A grill's drip-tray pull runs along the bottom of its front, and the hob beside it must show the same line although it has no tray. People will still pull and lean on this dummy: allow 150 N forward or down at its front edge.

Measured from the middle of the deck's front edge, top face, the line is 25 mm deep with its top 286 mm down. The hob's front above is 330 mm wide and ends 270 mm down; its corners turn in at 45 degrees from 25 mm ahead.

You sit on a shelf 280 mm wide, its top 286.8 mm down, reaching 45.5 mm ahead. At its back it turns up into a plate whose front is 4.2 mm ahead, with a 2.7 mm inside radius. A battery holder comes up through the shelf, centred 60 mm right and 28 mm ahead; with its screw heads it takes 52 x 24 mm. Its drawer pulls down and hangs to 300 mm.

Stay within 75 mm ahead. Outdoor use, 2,000 a year.

It only has to look like a pull and survive being used as one, so it is a shallow skirted tray turned upside down: a flat top with five edges folded down 25.4 mm. The material is 1.21 mm 304, laser cut, folded and polished, and the top is spot welded to the shelf.

The top lies 285.6 mm down, straight on the shelf. The front edge is 64.5 mm ahead, and the corners follow the 45 degree line of the front above. The skirt reaches 311 mm down and hides the battery drawer, which still pulls out below.

Past the shelf the top overhangs by 19 mm. With 150 N there, 2,850 N·mm on a 100 mm width gives about 117 MPa, and the folded skirt adds stiffness.

The rear edge is notched to 6.8 mm ahead to clear the shelf's inside radius. A second notch, 58 mm wide, clears the battery holder and its screw heads.

The model, in CadQuery:

```python
"""Handle."""

from math import radians, sqrt, tan
import cadquery as cq

THIN, THICK, HEAVY = 1.21, 1.52, 2.66  # 18, 16 and 12 gauge sheet, bent to an inside radius of one thickness
WIDTH = 330.2
CHEEK = 25.4
HANDLE_Z, HANDLE_H, HANDLE_OUT = -285.6, 25.4, 64.5
FOOT_X = 140
BATTERY_X = 60
BATTERY_Y = -28
HOLDER_D = 24
HOLDER_SCREWS = 46


def folded(outline, t, flanges, ears=0, relief=0):
    """A plate on XY, with square flanges {edge of its anticlockwise outline: outside height}.
    Ears lengthen the legs to close corners; a relief shortens the bends."""
    part = cq.Workplane("XY").polyline(outline).close().extrude(t)
    s = t / sqrt(2)
    for i, height in flanges.items():
        a, b = cq.Vector(*outline[i]), cq.Vector(*outline[(i + 1) % len(outline)])
        length = (b - a).Length
        section = cq.Plane(b, (b - a).cross(cq.Vector(0, 0, 1)), a - b)
        bend = (
            cq.Workplane(section)
            .workplane(offset=relief)
            .moveTo(0, 0)
            .threePointArc((2 * s, 2 * t - 2 * s), (2 * t, 2 * t))
            .lineTo(t, 2 * t)
            .threePointArc((s, 2 * t - s), (0, t))
            .close()
            .extrude(length - 2 * relief)
        )
        leg = (
            cq.Workplane(section)
            .workplane(offset=-ears)
            .moveTo(t, 2 * t)
            .rect(t, height - 2 * t, centered=False)
            .extrude(length + 2 * ears)
        )
        part = part.union(bend).union(leg)
    return part


def both_sides(half):
    """An outline from its right half."""
    return [*half, *[(-x, y) for x, y in reversed(half)]]


bend, x = 2 * THIN, WIDTH / 2
mitre = bend * tan(radians(22.5))
top = both_sides([(x - HANDLE_OUT + CHEEK - mitre, bend - HANDLE_OUT), (x - bend, mitre - CHEEK), (x - bend, -2 * THICK)])
handle = (
    folded(top, THIN, dict.fromkeys((0, 1, 3, 4, 5), HANDLE_H), 0.4, 1)
    .rotate((0, 0, 0), (0, 1, 0), 180)
    .translate((0, 0, HANDLE_Z))
)

# notches for the bracket's bend and the battery holder
handle = handle.cut(
    cq.Workplane("XY", origin=(0, 0, HANDLE_Z))
    .box(2 * FOOT_X + 2, 2 * (THICK + 2 * HEAVY), 4 * THIN)
).cut(
    cq.Workplane("XY", origin=(BATTERY_X, 0, HANDLE_Z))
    .box(HOLDER_SCREWS + 12, HOLDER_D - 2 * BATTERY_Y + 4, 4 * THIN)
)

result = handle
```
